- Spreads a screw's clamp force on the plastic hub of a small propeller.
- Datum: the hub's top face, 12.85 across, with a 5.05 bore in its middle.
- Screw: M3 x 8 cap screw, head 5.5 across, tightened to 500 N. The threaded shaft end lies 1.95 below the datum, and at least 4 mm of thread must engage.
- The moulding's gate leaves a slightly raised mark on the hub's face, outside 9 mm diameter.
- Spins at up to 25,000 rpm outdoors, and comes off with every propeller change.
- 6,000 a year.

Without a washer the 5.5 mm head would overlap the 5.05 mm bore by a ring of only 3.7 mm², and 500 N on that is 134 MPa, far too much for plastic. A flat land 8.6 mm across brings it down to 500 / 38 = 13 MPa.

Outside the land the underside steps up 0.5 mm, so the rim passes over the gate mark and the washer sits flat.

It is round all over, so it is turned and parted from aluminium bar, which adds little spinning mass, then anodised. The bore is 3.2 mm for the screw. The height is 1.5 mm at the head's seat, which leaves 8 - 1.5 - 1.95 = 4.55 mm of thread engaged. From that 6.4 mm seat the top slopes down to a height of 0.9 mm at 12 mm diameter, just inside the hub's edge.

The part in CadQuery (millimetres):

```python
"""Propeller washer."""

import cadquery as cq

M3_HOLE = 3.2
WASHER_D, WASHER_RIM, WASHER_H, WASHER_SEAT_D = 12, 0.9, 1.5, 6.4
WASHER_LAND_D, WASHER_RELIEF = 8.6, 0.5  # the rim stands clear of the propeller's gate mark

result = (
    cq.Workplane("XZ")
    .polyline([
        (M3_HOLE / 2, 0),
        (WASHER_LAND_D / 2, 0),
        (WASHER_LAND_D / 2, WASHER_RELIEF),
        (WASHER_D / 2, WASHER_RELIEF),
        (WASHER_D / 2, WASHER_RIM),
        (WASHER_SEAT_D / 2, WASHER_H),
        (M3_HOLE / 2, WASHER_H),
    ])
    .close()
    .revolve(360, (0, 0, 0), (0, 1, 0))
)
```
